In a robot gripper this link keeps the fingertip upright while a second, driven link moves it. It transmits only pull or push between two pins.

- Pin distance: 60 mm. Both pins are 4 mm.
- Body end (datum): the pin is fixed in this part and turns in two bushes, whose ends are 18.2 mm apart and hold the part sideways.
- Fingertip end: the pin is fixed in a forked knuckle with a slot 8.2 mm wide, and this part turns on it. With the gripper shut, the fork's cheeks reach 14.2 mm back along this part.
- It moves inside a channel 18 mm wide.
- Worst load: 167 N of pull, at 40 N of grip with the fingers shut.
- The pin at the body end is pushed in by hand press, through the full width, and must come out straight.
- Dry workshop air. Two per gripper, 6,000 a year.

At 167 N strength hardly matters; side location and a straight pin do. The link is a bar of 6061-T6, 8 mm deep with round ends, milled and anodised.

It is 17.6 mm wide at the body end, which leaves 0.3 mm to each bush and 0.2 mm to each side of the channel. The broad eye only limits side play; the pin, running in both bushes, keeps the link from twisting.

Toward the fingertip it narrows to a tongue 8 mm wide, starting 18 mm before the pin, so the fork's cheeks clear the shoulder by 3.8 mm. Both flanks are cut from one zero to keep the tongue central. Pull on the section beside the hole is 167 / (3.95 × 8) = 5.3 MPa.

The body-end hole is reamed to 3.98 mm, but opened to 4.2 mm for 4.5 mm from each side. The pin is then gripped only over the middle 8.6 mm, and enters guided before it has to be pressed. The other hole is 4.05 mm, to turn freely.

The model, in CadQuery:

```python
"""Inner link."""

import cadquery as cq

DOWEL_PRESS = 0.02  # undersize of a dowel reamer
LINK = 60
LINK_GAP = 18
INNER_R, TONGUE, TONGUE_LENGTH = 4, 8, 18
EYE_RELIEF = (4.2, 4.5)  # at each end of the inner link's eye, so that only its middle grips the pin: diameter, depth
PIN = 4
PIN_PLAY = 0.05

half = LINK_GAP / 2 - 0.2
cheeks = (
    cq.Workplane("XY", origin=(0, 0, LINK - TONGUE_LENGTH))
    .pushPoints([(0, (TONGUE + half) / 2), (0, -(TONGUE + half) / 2)])
    .box(4 * INNER_R, half, LINK, centered=(True, True, False))
)
link = (
    cq.Workplane("XZ", origin=(0, 0, LINK / 2))
    .slot2D(LINK + 2 * INNER_R, 2 * INNER_R, 90)
    .extrude(half, both=True)
    .cut(cheeks)
    .copyWorkplane(cq.Workplane("XZ", origin=(0, -half, LINK)))
    .hole(PIN + PIN_PLAY)
    .copyWorkplane(cq.Workplane("XZ", origin=(0, -half, 0)))
    .cboreHole(PIN - DOWEL_PRESS, *EYE_RELIEF)
    .copyWorkplane(cq.Workplane("ZX", origin=(0, half, 0)))
    .cboreHole(PIN - DOWEL_PRESS, *EYE_RELIEF)
)

result = link
```
